- Ties the left ends of two level rails together, one above the other, on a forklift's carriage. A loaded arm travels along them.
- Datum: the rails' front faces, their left ends, and the lower rail's top.
- The rails are 127 mm deep. The upper one's underside is 570 mm above the datum.
- A hose tray runs out through this end. It occupies 20 to 89 mm behind the datum, at heights 200 to 420 mm.
- The arm comes within 26 mm of the rails' ends.
- Load: near the end, 19.6 kN stands on the lower rail, 54 mm behind the datum. Half of it must pass to the upper rail.
- At least 60 mm is free behind the rails.
- Needed: 60 a year.

The plate hangs the lower rail's end from the upper one, but the tray takes away its front half. What remains is a neck behind the tray, and the load pulls off-centre on it.

I use 19.05 mm S355 plate, which stays inside the 26 mm left by the arm. The plate runs 17 mm past the rails' backs, so the neck is 55 mm wide. With 10 kN acting 62 mm from its middle, the stress is 65 MPa in bending plus 10 in tension. Stopped flush with the rails, the neck would be 38 mm wide and see about 130 MPa.

The notch fits the tray's 220 mm height, with 8 mm radii at its inner corners, where the stress gathers. The plate has no drilled holes, because nothing on the truck is screwed to it and only the tray passes through, in its notch. The plate is 570 mm high, fills the gap between the rails and is welded to both.

The part in CadQuery (millimetres):

```python
"""Left end plate, drawn flat on its inner face: x runs to the rear and y up, from the truck's origin.

The brief's datum lies at x = 368, y = 319.85, z = 19.05.
"""

import cadquery as cq

T19 = 19.05
T38 = 38.1
EDGE_BREAK = 0.4
FRAME_X = 368
TRACK_D = 127
TRACK_RAIL_H = 69.85
LOW_RAIL_Z, TOP_RAIL_Z = 250, 890
FRAME_BACK = FRAME_X + TRACK_D
LOW_RAIL_TOP = LOW_RAIL_Z + TRACK_RAIL_H
END_PLATE_X = (388, 512)
TRAY_X = (388, FRAME_BACK - T38)
TRAY_Z = (520, 740)

(x0, x1), (z0, z1) = END_PLATE_X, TRAY_Z

plate = (
    cq.Workplane("XY")
    .polyline([
        (x0, LOW_RAIL_TOP), (x1, LOW_RAIL_TOP), (x1, TOP_RAIL_Z), (x0, TOP_RAIL_Z),
        (x0, z1), (TRAY_X[1], z1), (TRAY_X[1], z0), (x0, z0),
    ])
    .close()
    .extrude(T19)
    .edges("|Z").filter(lambda e: abs(e.Center().x - TRAY_X[1]) < 0.01).fillet(8)
    .faces("<Z or >Z").edges().chamfer(EDGE_BREAK)
)

result = plate
```
